Wanted: the large wheel of the first reduction in an electric tractor's gear case, 60 a year. Lengths are measured along its shaft, from the shoulder that it sits against.

- It meshes with a spur pinion of 18 teeth, module 2.5, 20°, whose teeth reach from -2 to 42 mm. The axes are 151.25 mm apart.
- The shaft's seat is 50.08 mm thick, with a 14 × 9 × 40 mm parallel key from 5 to 45 mm.
- The case wall is at 52 mm, and the case leaves a circle of 275 mm.
- The pinion gives 116 N m rated and 390 N m peak, in both directions, at up to 4,670 rpm.
- The wheel must not shift on its seat when the torque reverses.
- Oil splash.

The axes' distance fixes 103 teeth, a tip circle of 262.5 mm and a peak torque of 390 × 103 / 18 = 2,230 N m. The teeth are 40 mm wide, inside the pinion's 44, so the whole face is always in mesh.

I make it from 16MnCr5: turned, hobbed, broached and case-hardened, with the bore ground afterwards to take out the distortion. The disc is solid, as no mass limit calls for a thinner web.

The bore is 50 mm, 0.08 mm under the seat, so the wheel goes on hot. The grip gives about 158 MPa. Over 40 mm, less the keyway and with a friction of 0.12, that holds about 2,700 N m without the key, so reversals cannot work it loose. The key is the reserve.

An 80 mm hub adds 10 mm on the side away from the shoulder. It covers the key to its end and stops 2 mm before the wall. The keyway runs right through, 14 mm wide, because it is broached.

The model, in CadQuery:

```python
"""First gear. The shoulder that it sits against is at z = -28, and lengths from there run down, toward -z."""

import math
import cadquery as cq

FIRST_STAGE = (2.5, 18, 103)
BACKLASH = 0.2
FIRST_FACE = (-68, -28)
COUNTER_SEAT_D = 50


def tan(degrees):
    return math.tan(math.radians(degrees))


def polar(radius, degrees):
    return radius * math.cos(math.radians(degrees)), radius * math.sin(math.radians(degrees))


def plan_view(z=0):
    return cq.Workplane("XY", origin=(0, 0, z))


def teeth(module, count, z, backlash=BACKLASH):
    """The outline of a 20 degree involute gear with a tooth on +x; the root has the hob's rounding."""
    pitch, depth, angle = module * count / 2, 1.25 * module, math.radians(20)
    base, root, tip = pitch * math.cos(angle), pitch - depth, pitch + module
    low = math.hypot(base, max(pitch * math.sin(angle) - depth / math.sin(angle), 0))
    tooth = (math.pi * module / 2 - backlash) / (2 * pitch)

    def flank(radius, middle, way):
        if radius >= low:
            pressure = math.acos(min(base / radius, 1))
            half = tooth + tan(20) - angle - math.tan(pressure) + pressure
        else:
            roll = math.sqrt(radius ** 2 - root ** 2) / pitch
            half = tooth + depth * tan(20) / pitch + roll - math.atan(pitch * roll / root)
        return polar(radius, middle + way * math.degrees(half))

    outline = plan_view(z).moveTo(*flank(root, 0, -1))
    for k in range(count):
        middle, following = k * 360 / count, (k + 1) * 360 / count
        outline = (
            outline
            .threePointArc(flank((root + low) / 2, middle, -1), flank(low, middle, -1))
            .threePointArc(flank((low + tip) / 2, middle, -1), flank(tip, middle, -1))
            .lineTo(*flank(tip, middle, 1))
            .threePointArc(flank((low + tip) / 2, middle, 1), flank(low, middle, 1))
            .threePointArc(flank((root + low) / 2, middle, 1), flank(root, middle, 1))
        )
        if k < count - 1:
            outline = outline.lineTo(*flank(root, following, -1))
    return outline.close()


KEY = (14, 9, 40, 3.8)  # DIN 6885 for the countershaft: width, height, length, depth in the hub
FIRST_HUB, FIRST_HUB_D = FIRST_FACE[0] - 10, 80

hub = plan_view(FIRST_HUB).circle(FIRST_HUB_D / 2).extrude(FIRST_FACE[0] - FIRST_HUB)
bore = plan_view(FIRST_HUB).circle(COUNTER_SEAT_D / 2).extrude(60)
keyway = plan_view(FIRST_HUB).box(
    COUNTER_SEAT_D / 2 + KEY[3], KEY[0], FIRST_FACE[1] - FIRST_HUB, centered=(False, True, False)
)

result = (
    teeth(FIRST_STAGE[0], FIRST_STAGE[2], FIRST_FACE[0])
    .extrude(FIRST_FACE[1] - FIRST_FACE[0])
    .union(hub)
    .cut(bore)
    .cut(keyway)
)
```
